- Steadies a long, thin drive shaft that runs inside a tubular one in a robot's forearm.
- Inner shaft: steel, Ø11.98 mm, at up to 3,500 rpm.
- Tube: bore 15.4 mm. It turns independently at up to 1,750 rpm, in either direction.
- The inner shaft's own bearings, in the tube's ends, are 747 mm apart. The bush's centre is 386 mm from one of them.
- The tube with the bush inside is pushed over the inner shaft blind.
- The space is dry, and nobody can grease it later.
- It carries no drive load, only the shaft's sideways movement.
- Needed: 1,500 a year.

On its end bearings alone the shaft would whirl at about 2,600 rpm: (π / 0.747)² x 0.003 x 5,170 = 274 rad/s. That is below its working speed. A support near the middle shortens the longest span to about 386 mm and raises the figure to about 9,800 rpm.

Acetal runs dry against steel, so the bush is turned from acetal rod. The outside is 15.48 mm, which presses it into the tube by 0.08 mm. The bore is 12.2 mm. Even if the press closes it by the full 0.08 mm, about 0.14 mm of clearance is left, so the bush limits the shaft's movement without gripping it.

It is 16 mm long. The outer edges are chamfered for pressing in. One end of the bore has a 0.8 mm lead-in, which faces the inner shaft's tip during the blind assembly.

The part in CadQuery (millimetres):

```python
"""Shaft bush. About half way along the tube. It lifts the inner shaft's whirling speed to 2.8 times its 3500 rpm. z = 0 is the end with the lead-in."""

import cadquery as cq

LEAD_IN = 0.8
TUBE_BORE = 15.4
SHAFT = 12

result = (
    cq.Workplane("XY")
    .circle((TUBE_BORE + 0.08) / 2)
    .extrude(16)
    .edges("%CIRCLE")
    .chamfer(0.5)
    .faces(">Z")
    .workplane()
    .hole(SHAFT + 0.2)
    .faces("<Z")
    .edges(cq.selectors.RadiusNthSelector(0))
    .chamfer(LEAD_IN)
)
```
